A plastic guide bush has to be held to the steel end cap of a finished vacuum bottle, at whatever angle its keys settle. This part joins the two: the bush is moulded onto it, and it is then fixed to the cap without heat that would harm plastic. Measured from the cap's outer floor, the recess is 4 mm deep and the floor is flat from 29.8 to 39.6 mm across. The bush has a flange 32 mm across and 3 mm thick outside the floor, and a sleeve that is 27.6 mm across at its root. A torque of 20 Nm must pass from bush to cap. Studs and cap may reach 90 C. The quantity is 20,000 a year.

A flat washer gives the largest bond area in a shallow recess, and a bond can be made at any angle. The ring is 304L, 1.2 mm thick, so it expands like the cap and leaves 1.8 mm of plastic over it in the flange.

At 39 mm across it fills the flat floor. About 490 mm2 is left for heat-cured epoxy, and 20 Nm at a mean radius of 17 mm shears it at about 2.4 MPa. Its strength at 90 C needs a test.

Plastic does not stick to steel, so twelve notches, 3 mm wide and reaching out to 30.5 mm, carry the torque. Each takes about 120 N on 3.9 mm2, or 31 MPa. The 24 mm bore lies inside the sleeve's root, so flange and sleeve grip the ring from both sides.

A progressive die punches the notches first, then the bore, then blanks the ring.

The model, in FreeCAD:

```python
"""Retaining ring. The guide is moulded into its notches; its bare face is bonded to the cap at whatever angle the keys give it."""

import FreeCAD as App
import Part
from FreeCAD import Vector

RING_D, RING_BORE, RING_T = 39, 24, 1.2
NOTCHES, NOTCH_W, NOTCH_D = 12, 3, 30.5

base = Vector(0, 0, -RING_T)
ring = Part.makeCylinder(RING_D / 2, RING_T, base)
bore = Part.makeCylinder(RING_BORE / 2, RING_T, base)

# One notch along +x, open to the bore and round at its outer end
r = NOTCH_W / 2
x_in = RING_BORE / 2 - r
x_out = NOTCH_D / 2
p1 = Vector(x_out - r, -r, -RING_T)
p2 = Vector(x_out, 0, -RING_T)
p3 = Vector(x_out - r, r, -RING_T)
p4 = Vector(x_in, r, -RING_T)
p5 = Vector(x_in, -r, -RING_T)
profile = Part.Wire([
    Part.Arc(p1, p2, p3).toShape(),
    Part.LineSegment(p3, p4).toShape(),
    Part.LineSegment(p4, p5).toShape(),
    Part.LineSegment(p5, p1).toShape(),
])
notch = Part.Face(profile).extrude(Vector(0, 0, RING_T))

ring = ring.cut(bore)
for i in range(NOTCHES):
    ring = ring.cut(notch.rotated(Vector(0, 0, 0), Vector(0, 0, 1), i * 360 / NOTCHES))

result = ring.removeSplitter()
Part.show(result)
```
